Design the rear side wall of a travelling carriage 1260 mm long; it hangs under the deck against the cross walls, stiffens the carriage lengthwise, and also works the travel sensors. Take the deck's underside and the middle of the length as datum: inductive sensors with 2 mm range look up from 134.5 mm below, the limits must trip when an edge 527.5 mm from the middle reaches them, and a home sensor 50 mm inside one limit must stay covered on to the stop, 10 mm past that limit. A cable box is screwed on at -150 and +90 mm and a chain tray at 210, 400 and 590 mm, all with M6 screws 50.5 mm down; the bed's top is 155.5 mm down, and one skirt is needed a year.

One plate can be both wall and sensor target if its lower edge carries tabs. S235 is magnetic, as inductive sensors like it, and welds to the deck.

The wall is 15 mm thick and 105.5 mm deep. Tabs reach down to 133.5 mm, which leaves a 1 mm gap to the sensors and 22 mm to the bed. Being wider than an 8 mm sensor, the 15 mm edge covers its face.

Each tab is 165 mm long. The outer two end 527.5 mm from the middle, where the limits must trip, and the home sensor stays covered for the last 60 mm of travel. A third tab stands in the middle.

Five M6 threads go right through on one line, 50.5 mm down. The outline is laser-cut and the holes are drilled in a jig.

The model, in FreeCAD:

```python
"""Rear skirt."""

import FreeCAD as App
import Part
from FreeCAD import Vector


def row(count, pitch):
    return [pitch * (k - (count - 1) / 2) for k in range(count)]


def cross(us, vs):
    return [(u, v) for u in us for v in vs]


def shifted(points, du=0, dv=0):
    return [(u + du, v + dv) for u, v in points]


GROUND = 0.5  # comes off each ground face
T25 = 25 - GROUND
TAB_L = 165
CAR_L = 1260
DECK = 480
CAR_WALL, SKIRT_Z, SKIRT_TAB_Z, SKIRT_TABS = 15, 350, 322, row(3, 445)
DECK_UNDER = DECK - T25
JUNCTION_X = -30
JUNCTION_Z = 355
JUNCTION_HOLES = cross(row(2, 240), [50])
U_TRAY_Z = 435
U_TRAY_L, U_TRAY_X = 500, 400


def tap(x, z, m, depth):
    """A thread at its major diameter."""
    return Part.makeCylinder(m / 2, depth, Vector(x, CAR_WALL / 2, z), Vector(0, -1, 0))


def tray_holes(length):
    spans = max(length // 450, 2)
    return row(spans + 1, (length - 120) / spans)


tapped = shifted(JUNCTION_HOLES, JUNCTION_X, JUNCTION_Z) + [(U_TRAY_X + x, U_TRAY_Z - 30) for x in tray_holes(U_TRAY_L)]

skirt_h = DECK_UNDER - SKIRT_Z
tab_h = DECK_UNDER - SKIRT_TAB_Z

piece = Part.makeBox(CAR_L, CAR_WALL, skirt_h, Vector(-CAR_L / 2, -CAR_WALL / 2, -skirt_h))
tabs = [Part.makeBox(TAB_L, CAR_WALL, tab_h, Vector(x - TAB_L / 2, -CAR_WALL / 2, -tab_h)) for x in SKIRT_TABS]
piece = piece.multiFuse(tabs).removeSplitter()
piece = piece.cut([tap(x, z, 6, CAR_WALL) for x, z in shifted(tapped, 0, -DECK_UNDER)])

result = piece
Part.show(result)
```
